- Outer skin of the end wall of a drone's open cargo box. It closes a U-shaped sheet that forms floor and sides.
- Datum: underside of the floor. The U is 800 mm wide outside, of 0.76 mm sheet, and 610 mm high. Its top edges turn inward as rims 20 mm wide.
- Behind the skin come 18.5 mm of rigid foam and an inner sheet of 0.76 mm. The finished wall is 20 mm thick, and no foam may show.
- Cargo may lean on the wall with 1.5 kN, spread out.
- Rain, mud and knocks while loading.
- Weight matters more than dents.
- 200 a year.

Alone, a thin sheet could not hold 1.5 kN, but here it is one face of a sandwich. Over the 760 mm width the load bends the wall with 241 N m per metre of height. With the skins 19.2 mm apart, 0.76 mm of metal sees about 17 MPa, so handling sets the gauge and not strength.

The skin is a shallow pan with four 20 mm flanges, as deep as the wall. They give glue area against floor and sides, and the top one covers the foam's edge. The pan is 798.5 mm wide, which fits between the side sheets. The top and bottom flanges are 759.4 mm long, so the upper one ends 0.3 mm short of each rim.

The corners stay open: the side flanges stop 3 mm short, and no corner needs welding or drawing. Unfilled, this leaves a slot of 3 x 19.5 mm in the wall's outer face at each of the four corners, where foam shows and rain gets in. So these slots, and the 0.3 mm gaps at the rims, are filled flush with polyurethane sealant once the pan is glued in. 5052 bends to a 1 mm radius without cracking. Laser and press brake need no tooling for 200 a year.

The model, in CadQuery:

```python
"""Box end. A shallow pan: x is across the box, y up, and its flanges stand along z."""

import cadquery as cq

BOX = (1100, 800, 610)
BOX_WALL = 20
BOX_T = 0.76
BOX_R = 1


def folded(face, start, end, reach, thick=BOX_T, radius=BOX_R):
    """A bent sheet: a floor from start to end with a flange up at each, drawn out to both sides of the face."""
    outer = radius + thick
    return (
        face.moveTo(start, BOX_WALL)
        .lineTo(start, outer)
        .tangentArcPoint((outer, -outer))
        .lineTo(end - outer, 0)
        .tangentArcPoint((outer, outer))
        .lineTo(end, BOX_WALL)
        .lineTo(end - thick, BOX_WALL)
        .lineTo(end - thick, outer)
        .tangentArcPoint((-radius, -radius))
        .lineTo(start + outer, thick)
        .tangentArcPoint((-radius, radius))
        .lineTo(start + thick, BOX_WALL)
        .close()
        .extrude(reach, both=True)
    )


# Once the pan is glued in, polyurethane sealant fills the open corners and the gaps at the rims
END_Y, END_Z, END_NOTCH = BOX[1] / 2 - BOX_T, (BOX_T, BOX[2]), 3
END_RIM_Y = BOX[1] / 2 - BOX_WALL - 0.3

low, high = END_Z
across = cq.Workplane("XZ", origin=(0, (low + high - BOX_T) / 2, 0))
pan = folded(across, -END_Y, END_Y, (high - BOX_T - low) / 2 - END_NOTCH)
pan = pan.union(folded(cq.Workplane("YZ"), low, high, END_RIM_Y))

result = pan
```
